A connector box, 40 mm square, stands on a motor's flat panel, and coolant must not get in between (IP65). Take the box's centre as the datum, x toward the motor's rear.

The box stands on four corner feet, each filling the corner beyond x = ±13 and y = ±13. They rest on the panel and hold the rest of the box's underside 0.8 above it. The screws, M3 at x, y = ±16, go through the feet. The box is open underneath in a cross: 32 along x by 21, centred at x = -1.2, and 16 along x by 32. Under the box the panel has a 20 mm hole for the leads at x = 6, and an earth screw with an 8 mm washer at x = -12. Neither may be covered. Surfaces are painted or milled aluminium. We need 3,000 seals a year.

The feet already set the squeeze, so a flat seal does, with no groove. I cut it from nitrile sheet, which stands oil and coolant, on a steel-rule die. At 1 mm thick it is pressed to 0.8, a squeeze of 20 %.

The outline is a cross that fills the 40 mm square between the feet. Its arms are 25.6 wide, which leaves 0.2 along the sides of each foot, but only 0.08 at its inner corner, where the outline has a radius of 0.5. A die-cut edge in rubber strays by more than 0.08, so as drawn a sliver can be caught under the foot's corner and hold it off the panel. The outline's four inner corners must be sharp instead, which leaves 0.2 x 1.41 = 0.28 there. The screws stay outside the seal, and it needs no holes for them.

The opening is 33 x 21 with corners of radius 3. It clears the lead hole, which ends at x = 16, and the washer, which ends at x = -16, by 0.5 each. The narrowest sealing strip is 12.8 - 10.5 = 2.3 mm, beside the feet; that is where a leak would start if the panel were scratched.

CAD program (build123d, mm):

```python
"""Box gasket."""

from build123d import *

GASKET_T = 1
BOX_W = 40
BOX_ROOM = (32, 21)
BOX_FOOT_FROM = 13  # four corner feet stand on the housing and set the gasket's squeeze


def section(points, plane=Plane.XZ):
    with BuildSketch(plane) as sketch:
        with BuildLine():
            Polyline(*[p[:2] for p in points], close=True)
        make_face()
        for p in points:
            if len(p) > 2:
                fillet(sketch.vertices().sort_by_distance((p[0], p[1], 0))[0], p[2])
    return sketch.sketch


BOX_GASKET_OPENING = (BOX_ROOM[0] + 1, BOX_ROOM[1], 3)


def box_gasket_outline():
    """A cross that lies between the box's feet."""
    half, arm = BOX_W / 2, BOX_FOOT_FROM - 0.2
    corner = [(half, arm, 0.5), (arm, arm, 0.5), (arm, half, 0.5)]
    return [(x * c - y * s, x * s + y * c, *radius) for c, s in ((1, 0), (0, 1), (-1, 0), (0, -1)) for x, y, *radius in corner]


with BuildPart() as gasket:
    with BuildSketch():
        add(section(box_gasket_outline(), Plane.XY))
        RectangleRounded(*BOX_GASKET_OPENING, mode=Mode.SUBTRACT)
    extrude(amount=GASKET_T)

result = gasket.part
```
